Upper half of the housing of a plug that slides into a network port; 400,000 a year, indoors, 0–70 °C. Datum, mm: x from stop face to nose, y from middle, z from belly, negative upward.

- Port: 13.55 wide, top z −8.55, nose x 47.5; open below from x 37.1, 11.9 clear. Behind the stop: 14 wide at most.
- Lower half: meets at z −6; inner walls y ±5.85; toes x 37.1…38.3, y ±(6…6.8), caught at z −3.6; tapered 1.56 holes (10°, 0.9 deep) at (−7.45, ±5.45).
- Board: press its face, z −3.25, at (20, ±5.1) and (32, ±5.1). Wiring reaches z −6.5.
- Earthing band: x 0…10.7, sunk to 13.1 wide, z −8.35.
- Cable axis z −6: jacket 4.4; collar 5.3, x −6.1…−2.2, pulled rearward with 90 N; boot neck 5.7, flange 7.8 x 5.7, x −8.1…−7.
- Fasteners 1.8 at (−4.9, ±4.8), heads 2.9 x 0.6 seated at z −9.65.

The part has to be conductive, thin-walled and full of small locating features, so it is hot-chamber die-cast zinc, nickel plated over copper. The die parts at the seam; a side slide forms the notch in each nose wall.

- The notch's floor is a hook at z −3.64, 0.04 tighter than the toe. Swinging the shell shut levers it up against the toe, and two tapered dowels then locate the rear.
- The roof is 0.8 thick in the nose, 0.9 over the board, 0.7 under the band and 0.8 in the rear body, which is cored to keep the wall even.
- Four posts end in 0.7 mm pips that overlap the board by 0.04 and crush to fit.
- Lips 0.7 thick and 0.8 high lap the seam inside the lower walls.
- The saddle is 5.4 wide, so the collar drops in, but 0.04 shallow at the crown, so it is pressed. A shoulder behind it shares the 90 N with the lower half's.
- Notches 0.9 deep sink the fasteners' heads by 0.3.

Outside draft is 1 degree, inside 2, and 3 in the nose.

The nose's mouth has a lead-in for the port's connector: a 0.3 chamfer on the roof's inner edge at x 47.5. Without it, the roof would meet the connector with a square edge; in the blind inner corner at x 37.1, a chamfer would guide nothing. It leaves 0.5 of the roof's 0.8 at the tip, and faces the seam, so it needs no slide.

CAD program (CadQuery, mm):

```python
"""Top shell, drawn belly up: z is the brief's, but names and comments take +z as up."""

from math import radians, tan
import cadquery as cq

WIDTH, HEIGHT, NOSE_X, OPEN_X, OPEN_W, SIDE_X = 13.55, 8.55, 47.5, 37.1, 11.9, 41.8
CARD_W = 9.2
CARD_T = 1.0
CARD_Z = -2.25
REAR_X, REAR_W, REAR_Z, SEAM_Z, NOSE_Z, LEAD_IN = -9.0, 13.9, -10.55, -6.0, -2.5, 0.5
WALL = 0.8
EDGE_R = 0.3
CORNER_R = 0.4
GAP, FIT, PLAY = 0.05, 0.1, 0.3  # a close, a running and a free clearance
PINCH = 0.04  # what the rivets draw tight: hooks, crush pips and the sleeve's saddle
DRAFT, CORE_DRAFT, SHUT_DRAFT, PIP_DRAFT = 1, 2, 3, 10
WAIST_X, WAIST_W, WAIST_Z = 10.7, 13.1, (-8.35, -0.4)  # the band lies sunk in a waist from the stop to here
ROOM_W = 11.7
ROOM_R = 0.7
BULKHEAD_X = (-6.9, -2.6)
LIP_T, LIP_H, TOE_L, HOOK_Z, HOOK_LAND, HOOK_LEAD = 0.7, 0.8, 1.2, -3.6, 0.4, 0.2
DOWEL_X, DOWEL_Y, DOWEL_D, DOWEL_H = -7.45, 5.45, 1.5, 0.8
SEAT_XS = (20.0, 32.0)
SEAT_L = 1.8
SEAT_Y = 4.6
CRUSH_Y = 5.1
CRUSH_D = 0.7
CRUSH_H = 0.2
CRUSH_DRAFT = 30
NOTCH_D = 3.1
NOTCH_DEPTH = 0.9
FRAME_X = -13.0
RIVET_X = -4.9
RIVET_Y = 4.8
RIVET_HOLE = 2.0
LATCH_T = 0.7
BAND_T = 0.12
BAND_R = 6 * BAND_T  # hard strip, bent along its rolling direction
CABLE_D = 4.4
JACKET_X = -2.2
SLEEVE_D = 5.3
SLEEVE_L = 3.9
BOOT_NECK_D, FLANGE_W = 5.7, 7.8


def level(z):
    """The workplane at z[0] that faces z[1]."""
    return cq.Workplane(cq.Plane(origin=(0, 0, z[0]), xDir=(1, 0, 0), normal=(0, 0, z[1] - z[0])))


def block(x, width, z, draft=CORE_DRAFT, corner=0, edge=0, y=0):
    """A drafted pad or pocket from x[0] to x[1] that narrows from z[0] to z[1]; with y, one on each side."""
    plan = cq.Sketch().push([(sum(x) / 2, v) for v in {y, -y}]).rect(x[1] - x[0], width).reset()
    if corner:
        plan = plan.vertices().fillet(corner).reset()
    part = level(z).placeSketch(plan).extrude(abs(z[1] - z[0]), taper=draft)
    if edge:
        part = part.faces("<Z").edges("|X").fillet(edge)
    return part


def peg(x, d, z, draft=CORE_DRAFT, y=0):
    """A drafted round boss or cored hole that narrows from z[0] to z[1]; with y, one on each side."""
    points = [(x, v) for v in {y, -y}]
    return level(z).pushPoints(points).circle(d / 2).extrude(abs(z[1] - z[0]), taper=draft)


def bore(x, d, z=SEAM_Z):
    """A cylinder on the cable's axis."""
    return cq.Workplane("YZ", origin=(x[0], 0, z)).circle(d / 2).extrude(x[1] - x[0])


def rivet_notches(z):
    """U-shaped seats for the rivets' ends, open to the sides."""
    mouth = NOTCH_D + 2 * NOTCH_DEPTH * tan(radians(CORE_DRAFT))
    y = RIVET_Y + WIDTH / 4
    return (
        level(z)
        .pushPoints([(RIVET_X, -y), (RIVET_X, y)])
        .slot2D(WIDTH / 2 + mouth, mouth, 90)
        .extrude(abs(z[1] - z[0]), taper=CORE_DRAFT)
    )


def shell_body():
    """The outside of a shell from the seam: rear body, the band's waist, and the part that enters the cage."""
    return (
        block((REAR_X, 0), REAR_W, (SEAM_Z, REAR_Z), DRAFT, edge=EDGE_R)
        .union(block((RIVET_X, WAIST_X + WALL), WAIST_W, (SEAM_Z, WAIST_Z[0]), DRAFT, edge=BAND_R))
        .union(block((WAIST_X, NOSE_X), WIDTH, (SEAM_Z, -HEIGHT), DRAFT, edge=EDGE_R))
    )


def cable_seats():
    """Half of the boot's seat, of its flange's groove and of the sleeve's saddle, which lies ahead of a shoulder.
    The saddle is wider than the sleeve, which drops in, and shallower, so that it presses at the crown"""
    return (
        block((REAR_X + WALL, BULKHEAD_X[0]), FLANGE_W + 2 * FIT, (SEAM_Z, SEAM_Z - BOOT_NECK_D / 2 - GAP), corner=CORNER_R)
        .union(bore((FRAME_X, REAR_X + WALL + PLAY), BOOT_NECK_D))
        .union(bore((REAR_X, JACKET_X), CABLE_D))
        .union(bore((JACKET_X - SLEEVE_L - GAP, JACKET_X + FIT), SLEEVE_D + 2 * GAP, z=SEAM_Z + GAP + PINCH))
    )


def toe_notch():
    """The notch in each nose wall, from the side. Its roof is the hook: swinging the shell shut levers it down on the toe."""
    end = OPEN_X + TOE_L + PLAY
    return [(OPEN_X, SEAM_Z), (end, SEAM_Z - PLAY), (end, HOOK_Z - PINCH), (OPEN_X + TOE_L - HOOK_LAND, HOOK_Z - PINCH), (OPEN_X, HOOK_Z + HOOK_LEAD)]


floor, nose_floor, rear_floor, under_card = WAIST_Z[0] + LATCH_T, WALL - HEIGHT, REAR_Z + WALL, CARD_Z - CARD_T
lip_y = ROOM_W / 2 - GAP
room_w = 2 * (lip_y - LIP_T)

shell = shell_body()

# Nose walls, sloped at the tip
shell = shell.union(block((OPEN_X, NOSE_X), (WIDTH - OPEN_W) / 2, (SEAM_Z, 0), DRAFT, y=(WIDTH + OPEN_W) / 4))
shell = shell.cut(
    cq.Workplane("XZ")
    .polyline([(SIDE_X, 0), (NOSE_X, NOSE_Z), (NOSE_X, 0)]).close()
    .polyline([(OPEN_X, -LEAD_IN), (OPEN_X + 2 * LEAD_IN, 0), (OPEN_X, 0)]).close()
    .polyline(toe_notch()).close()
    .extrude(WIDTH, both=True)
)

# The room of the SFP host connector, with a lead-in on the floor's edge at the mouth, where the drafts place it
shell = shell.cut(block((OPEN_X, NOSE_X + WALL), OPEN_W, (SEAM_Z, nose_floor), SHUT_DRAFT))
mouth_x = NOSE_X - (SEAM_Z - nose_floor) * tan(radians(DRAFT))
mouth_w = OPEN_W - 2 * (SEAM_Z - nose_floor) * tan(radians(SHUT_DRAFT))
shell = shell.cut(
    cq.Workplane("XZ")
    .polyline([(mouth_x - EDGE_R, nose_floor), (NOSE_X, nose_floor), (mouth_x, nose_floor - EDGE_R)]).close()
    .extrude(mouth_w / 2, both=True)
)

# The room for board and pairs, cored deeper in the rear body
shell = (
    shell
    .cut(block((BULKHEAD_X[1], OPEN_X - 2 * WALL), room_w, (SEAM_Z, floor), corner=ROOM_R, edge=CORNER_R))
    .cut(block((BULKHEAD_X[1], -WALL), room_w, (SEAM_Z, rear_floor), corner=ROOM_R, edge=CORNER_R))
    .cut(block((JACKET_X - SLEEVE_L + WALL, BULKHEAD_X[1] - WALL), SLEEVE_D + PLAY, (SEAM_Z, rear_floor), corner=ROOM_R, edge=CORNER_R))
    .cut(cable_seats())
)

# Lips that lap the seam inside the bottom shell's walls
shell = shell.union(
    block((BULKHEAD_X[1] + ROOM_R, SEAT_XS[-1] + SEAT_L / 2), LIP_T, (SEAM_Z, SEAM_Z + LIP_H), y=lip_y - LIP_T / 2)
)

# Posts whose crush pips press the board on its seats, and a wall that shields the gap under it
for x in SEAT_XS:
    shell = (
        shell
        .union(block((x - SEAT_L / 2 - PLAY, x + SEAT_L / 2 + PLAY), lip_y - SEAT_Y + 2 * PLAY, (floor, SEAM_Z), y=(lip_y + SEAT_Y) / 2))
        .union(block((x - SEAT_L / 2, x + SEAT_L / 2), lip_y - SEAT_Y, (SEAM_Z, under_card - CRUSH_H), y=(lip_y + SEAT_Y) / 2))
        .union(peg(x, CRUSH_D, (under_card - CRUSH_H, under_card + PINCH), CRUSH_DRAFT, y=CRUSH_Y))
    )
shell = shell.union(block((OPEN_X - WALL - PLAY, OPEN_X), CARD_W, (SEAM_Z, under_card - PLAY)))

# Two tapered dowels, which set one casting on the next
shell = shell.union(peg(DOWEL_X, DOWEL_D, (SEAM_Z, SEAM_Z + DOWEL_H), PIP_DRAFT, y=DOWEL_Y))

shell = shell.cut(rivet_notches((REAR_Z, REAR_Z + NOTCH_DEPTH)))
shell = shell.cut(peg(RIVET_X, RIVET_HOLE + PLAY, (SEAM_Z, REAR_Z + NOTCH_DEPTH), y=RIVET_Y))

result = shell
```
